On top of our road robot, cones ride in two stacks, each over an upright post. Design the plate they stand on. One per robot, ten robots a year.

Take the plate's centre as datum, x right and y ahead.
- Two posts of crossed aluminium 5052 fins, 5 mm thick, 240 mm wide at the foot and 500 high, are fixed upright for good at x = ±206.
- Cone bases are up to 370 mm square and must sit flat; nothing may stand up under them.
- Below, six spacers 20 mm across, at (±318, ±194) and (0, ±93), with M6 screws from above.
- Two carrying handles at x = ±426, each with two M6 screws from above at y = ±47. The whole deck, about 23 kg, hangs on them.
- A rail stands at y = 242.

The stacks weigh 600 N together; allow 3 g. Wet, salty, knocked by cones every day.

Cones need a closed, flat top, so this plate has no windows. It is aluminium 5052-H32, which welds to fins of the same alloy, and stays bare because cones would scrape a coat off.

At 890 x 445 mm it holds both bases: they end at x = 391, clear of the handles at 426. The six screws to the spacers are countersunk, so no base rocks on a head.

A thickness of 10 mm gives the handle screws 10 mm of thread. It is also strong enough: one stack of 300 N stands between spacers at 0 and 318, which gives 22 N m, or 65 at 3 g. Over the post's width of 240 mm that is 65 000 / 4000 = 16 MPa.

The plate is laser cut and its edges are broken, since hands reach past them to the handles. Threads and countersinks are made in a jig.

CAD program (CadQuery, mm):

```python
"""Upper deck. The plate's centre lies at x = 0, y = -172.5, and its underside on z = 0."""

import cadquery as cq

CLEAR = {2.5: 2.9, 3: 3.4, 4: 4.5, 5: 5.5, 6: 6.6, 8: 9}
DECK = dict(x=445, y=(-395, 50), thick=10, handles=426, handle_span=94)
DECK_Y = sum(DECK["y"]) / 2
DECK_SCREWS = [(s * 318, DECK_Y + y) for s in (-1, 1) for y in (-194, 194)] + [(0, DECK_Y - 93), (0, DECK_Y + 93)]
HANDLE_PLACES = [(s * DECK["handles"], DECK_Y + t * DECK["handle_span"] / 2) for s in (-1, 1) for t in (-1, 1)]

d = DECK
m = 6
plate = (
    cq.Workplane("XY", origin=(0, DECK_Y, 0))
    .box(2 * d["x"], d["y"][1] - d["y"][0], d["thick"], centered=(True, True, False))
    .edges("|Z")
    .fillet(4)
    .faces(">Z")
    .workplane(origin=(0, 0, 0))
    # Holes for ISO 10642 screws whose heads end at the places.
    .pushPoints(DECK_SCREWS)
    .cskHole(CLEAR[m], 2 * 1.12 * m, 90)
    .pushPoints(HANDLE_PLACES)
    .hole(6)
)

result = plate
```
